A gripper's cylinder slides over a piston that stands still; this rod carries the piston and brings it air. Axial positions from the gripper's centre, mm.
- Block: face at 6; seat 9.575 bore, floor at 3.2; O-ring 8 × 1; M2 threads 6.7 either side of the axis. Closing air enters the seat 3.7 off-axis.
- The cylinder's mouth round the flange is 18 wide.
- Gland: bore 7.2, seal for a 7 rod, sliding from 7.9–13.6 to 31.9–37.6. Toward the block it has a nose 9 wide and 2.1 long, which leaves room for screw heads; behind that it fills the cylinder.
- Inner tube: 4 diameter to 38.5, then 2.5. Closing air passes round it and must leave just before 38.8.
- Piston: face at 38.8, socket 6.44 × 1, then M5 × 0.5 to 44.75; a seal pocket starting at 45.9 needs closing.
- At 8 bar: 184 N pull at the block, 157 N at the piston. No side load.
- 1,200 a year.

The seal sets the outside at 7 mm and the tube sets the inside. A 5 mm bore leaves a 0.5 mm gap for air and a 1 mm wall. I turn it from 303, which cuts cleanly in deep drilling, and grind the sealing length last.

A 2.5 mm head centres and seals the foot. The 17.4 mm flange, 1.8 mm thick, takes two M2 screws and clears the cylinder by 0.3 mm.

The 1.2 mm cross holes lie in a neck of 6.4 mm, so the rod seal passes over them and the 5 mm stud without being cut.

The piston tightens against a shoulder at 39.8 mm. The weakest section is the undercut behind the thread: π/4 × (4.3² − 2.6²) = 9.2 mm². A preload of 1100 N stresses it to 119 MPa and far exceeds the 157 N of air load. A plain 4 mm tip runs on to 45.9 mm and closes the seal pocket.

CAD program (FreeCAD, mm):

```python
"""Piston rod, along z from the face of its head, which lies 3.5 mm from the gripper's centre."""

import math
import FreeCAD as App
import Part
from FreeCAD import Vector

STROKE = 24
EDGE, FINE_EDGE = 0.3, 0.2  # broken edges and lead-ins; the same on thin walls
SEAL_LEAD = 30  # degrees, on the lead-ins that a seal passes
PLAY = 0.04
COAT = 0.025  # hard anodising; half of it grows outward, so a bore or slot closes by this much
ONE_COAT_PLAY = PLAY + COAT
M2 = 2
M2_5 = 2.5
M3 = 3
M5 = 5
CLEARANCE = {M2: 2.2, M2_5: 2.7, M3: 3.4}  # ISO 273 holes
BLOCK_L = 12
GROOVE_DEPTH, GROOVE_W = {1: 0.8, 1.5: 1.32}, {1: 1.3, 1.5: 2}
HEAD_D, HEAD_L, HEAD_SEAL_AT = 9.6, 2.5, 1.35
ROD_MOUTH = 7
ROD_FLANGE_D, ROD_FLANGE_T, ROD_SCREW_Y = 17.4, 1.8, 6.7
ROD_X = BLOCK_L / 2 - HEAD_L
ROD_FLANGE_X = BLOCK_L / 2 + ROD_FLANGE_T  # the face that the screw heads bear on
NOSE_GAP = 0.1  # so the jaw, not the gland, takes the closing blow
GLAND_X = ROD_FLANGE_X + NOSE_GAP
GLAND_L = 5.7
BUFFER_T = 2
HUB_L = 0.8
PISTON_X = GLAND_X + GLAND_L + STROKE + BUFFER_T - HUB_L
SOCKET_L = 1
POCKET_AT = 7.1
ROD_D, ROD_BORE, ROD_ROOT_R = 7, 5, 0.2
ROD_NECK_D, ROD_NECK_L, CROSS_HOLE_D = ROD_D - 2 * EDGE, 2.4, 1.2
UNDERCUT_D, UNDERCUT_W, STUD_L, ROD_TIP_D = 4.3, 1.3, 4.5, 4
ROD_SHOULDER_AT, ROD_L = (PISTON_X + at - ROD_X for at in (SOCKET_L, POCKET_AT))
ROD_NECK_AT = ROD_SHOULDER_AT - ROD_NECK_L
CROSS_HOLE_AT, ROD_BORE_L = ROD_NECK_AT + 0.65, ROD_NECK_AT + 1.3
TUBE_PASS = 2.6
SIDES = (1, -1)


def lead_length(angle, edge=EDGE):
    """Length of a lead-in that stands at this angle to its axis."""
    return edge / math.tan(math.radians(angle))


def seat(d, depth, lead=45, edge=EDGE):
    """A flat-bottomed bore with a lead-in."""
    bore = Part.makeCylinder(d / 2, depth)
    return bore.fuse(Part.makeCone(d / 2 + edge, d / 2, lead_length(lead, edge)))


flange_top, lead = HEAD_L + ROD_FLANGE_T, lead_length(SEAL_LEAD)
head_r = (HEAD_D - ONE_COAT_PLAY) / 2
groove_r = HEAD_D / 2 - GROOVE_DEPTH[1]
groove_start, groove_end = HEAD_SEAL_AT - GROOVE_W[1] / 2, HEAD_SEAL_AT + GROOVE_W[1] / 2
undercut_end = ROD_SHOULDER_AT + UNDERCUT_W
stud_end = ROD_SHOULDER_AT + STUD_L

# Radius and height of each corner
profile = [
    # Head and flange
    (0, 0),
    (head_r - FINE_EDGE, 0),
    (head_r, FINE_EDGE),
    (head_r, groove_start),
    (groove_r, groove_start),
    (groove_r, groove_end),
    (head_r, groove_end),
    (head_r, HEAD_L),
    (ROD_FLANGE_D / 2, HEAD_L),
    (ROD_FLANGE_D / 2, flange_top - FINE_EDGE),
    (ROD_FLANGE_D / 2 - FINE_EDGE, flange_top),
    # Shank, with the lead-in for the rod seal, and neck
    (ROD_D / 2, flange_top),
    (ROD_D / 2, ROD_NECK_AT - lead),
    (ROD_NECK_D / 2, ROD_NECK_AT),
    (ROD_NECK_D / 2, ROD_SHOULDER_AT),
    # Stud for the piston; its plain tip closes the pocket of the tube seal
    (UNDERCUT_D / 2, ROD_SHOULDER_AT),
    (UNDERCUT_D / 2, undercut_end),
    (M5 / 2, undercut_end),
    (M5 / 2, stud_end - (M5 - ROD_TIP_D) / 2),
    (ROD_TIP_D / 2, stud_end),
    (ROD_TIP_D / 2, ROD_L),
    (0, ROD_L),
]
points = [Vector(r, 0, z) for r, z in profile]
section = Part.Face(Part.makePolygon(points + points[:1]))
rod = section.revolve(Vector(0, 0, 0), Vector(0, 0, 1), 360)

root = [
    e for e in rod.Edges
    if isinstance(e.Curve, Part.Circle) and abs(e.CenterOfMass.z - flange_top) < PLAY
]
rod = rod.makeFillet(ROD_ROOT_R, [min(root, key=lambda e: e.Curve.Radius)])

# Airways and screw holes
rod = rod.cut(seat(ROD_BORE, ROD_BORE_L, edge=(ROD_MOUTH - ROD_BORE) / 2))
rod = rod.cut(Part.makeCylinder(TUBE_PASS / 2, ROD_L + 2, Vector(0, 0, -1)))
rod = rod.cut(Part.makeCylinder(CROSS_HOLE_D / 2, 2 * ROD_D, Vector(0, -ROD_D, CROSS_HOLE_AT), Vector(0, 1, 0)))
for side in SIDES:
    rod = rod.cut(Part.makeCylinder(CLEARANCE[M2] / 2, flange_top + 2, Vector(0, side * ROD_SCREW_Y, -1)))

result = rod.removeSplitter()
Part.show(result)
```
